- Opens the valve of a pressure-washer gun by hand.
- Datum: its pivot, a 4 mm steel pin in the gun's shells. The bosses beside it stand 12.6 mm apart.
- A 4 mm valve pin, parallel to the barrel, ends 6.5 mm behind and 14 mm below the pivot. It must move about 2 mm rearward and pushes back with 222 N.
- The grip's front face is 31 mm behind the pivot at 40 mm below it, and 35 mm behind from 146 mm down. It is the end stop.
- The guard's inside is up to 26 mm ahead of the pivot and closes 176 mm below it. Four fingers must fit between guard and trigger.
- Pull at mid-hand: no more than 40 N.
- It carries a safety latch, 4 mm thick, that reaches 27.5 mm from its 3 mm rivet. Swung out, this props the trigger against the grip.
- Wet hands, drops; 50,000 a year.

The pull decides the length. With the valve pin 14 mm from the pivot and the blade running from about 57 to 159 mm, mid-hand is at 108 mm: 222 × 14/108 = 29 N, rising to about 34 N at full pull as contact shifts to the pin's lower edge. The blade's front stands about 1 mm ahead of the pivot, which leaves some 25 mm for fingers at the guard's widest point. After 8° the lower end meets the grip, and the valve pin has moved about 2 mm.

PA6-GF30 is stiff enough and moulds the whole shape in one shot. The trigger is 12 mm thick, but it is a trough open to one side, with 3.5 mm walls and floor. A solid bar would sink and cool slowly. Bending stress at the neck is only about 10 MPa.

A 10.6 mm boss surrounds the pivot hole. The trough is cleared near the lower end so that the latch folds away inside. Its rivet sits 140 mm below the pivot, where a long lever keeps the propping force small.

The model, in FreeCAD:

```python
"""Trigger."""

import math

import FreeCAD as App
import Part
from FreeCAD import Vector

TRIGGER_T = 12
TRIGGER_WALL = 3.5
TRIGGER_PIN = (4, 20)
TRIGGER = [(-6.5, 6, 6), (-7.5, -46, 10), (-1, -57, 10), (-1, -159, 8), (-7, -165, 3), (0, -171, 3), (13, -162, 8), (13, -53, 12), (6.5, -42, 10), (6.5, 6, 6)]
LATCH_AT = (6.7, -140)
LATCH_L = 27.5
RIVET_D = 3


def sketch(corners, z, inset=0):
    """The wire at height z of a polygon of corners (x, y, radius), moved inwards by inset.

    The corners run counterclockwise.
    """
    points = [Vector(x, y, z) for x, y, _ in corners]
    arcs = []
    for i, (_, _, radius) in enumerate(corners):
        before = (points[i] - points[i - 1]).normalize()
        after = (points[(i + 1) % len(points)] - points[i]).normalize()
        half = before.getAngle(after) / 2
        inwards = Vector(-before.y - after.y, before.x + after.x, 0)
        corner = points[i] + inwards * (inset / (1 + before.dot(after)))

        # an outer corner gets tighter inwards, until it is sharp; an inner one gets wider
        convex = before.cross(after).z > 0
        r = max(radius - inset, 0) if convex else radius + inset
        if r > 0:
            reach = r * math.tan(half)
            middle = corner + (after - before).normalize() * (r / math.cos(half) - r)
            arcs.append((corner - before * reach, middle, corner + after * reach))
        else:
            arcs.append((corner, None, corner))

    edges = []
    for i, (start, middle, end) in enumerate(arcs):
        edges.append(Part.LineSegment(arcs[i - 1][2], start).toShape())
        if middle is not None:
            edges.append(Part.Arc(start, middle, end).toShape())
    return Part.Wire(edges)


def prism(corners, height, draft, inset=0):
    """A solid on the low side of the trigger that narrows upwards by the draft."""
    top_inset = inset + height * math.tan(math.radians(draft))
    return Part.makeLoft(
        [sketch(corners, low, inset), sketch(corners, low + height, top_inset)],
        True,
        True,
    )


def rod(d, start, end, draft):
    """A round bar along Z that narrows from start to end by the draft."""
    end_r = d / 2 - abs(end - start) * math.tan(math.radians(draft))
    return Part.makeCone(
        d / 2, end_r, abs(end - start), Vector(0, 0, start), Vector(0, 0, end - start)
    )


low, high = -TRIGGER_T / 2, TRIGGER_T / 2

body = prism(TRIGGER, TRIGGER_T, 0.6)
top_edges = [e for e in body.Edges if all(abs(v.Z - high) < 1e-4 for v in e.Vertexes)]
body = body.makeFillet(1.5, top_edges)

pocket = prism(TRIGGER, TRIGGER_T - TRIGGER_WALL, 0.6, TRIGGER_WALL)
pocket = pocket.cut(rod(10.6, high, low, 0.6))

slot_x = LATCH_AT[0]
slot_y = LATCH_AT[1] + LATCH_L / 2 + 0.45
slot_half = (LATCH_L + 10) / 2
latch_slot = prism(
    [
        (slot_x, slot_y - slot_half, 0),
        (slot_x + 14, slot_y - slot_half, 0),
        (slot_x + 14, slot_y + slot_half, 0),
        (slot_x, slot_y + slot_half, 0),
    ],
    TRIGGER_T - TRIGGER_WALL,
    3,
)

rivet_hole = Part.makeCylinder(RIVET_D / 2 + 0.05, TRIGGER_T, Vector(*LATCH_AT, low))

result = (
    body.cut(pocket)
    .cut(latch_slot)
    .cut(rod(TRIGGER_PIN[0] + 0.2, high, low, -0.55))
    .cut(rivet_hole)
    .removeSplitter()
)
Part.show(result)
```
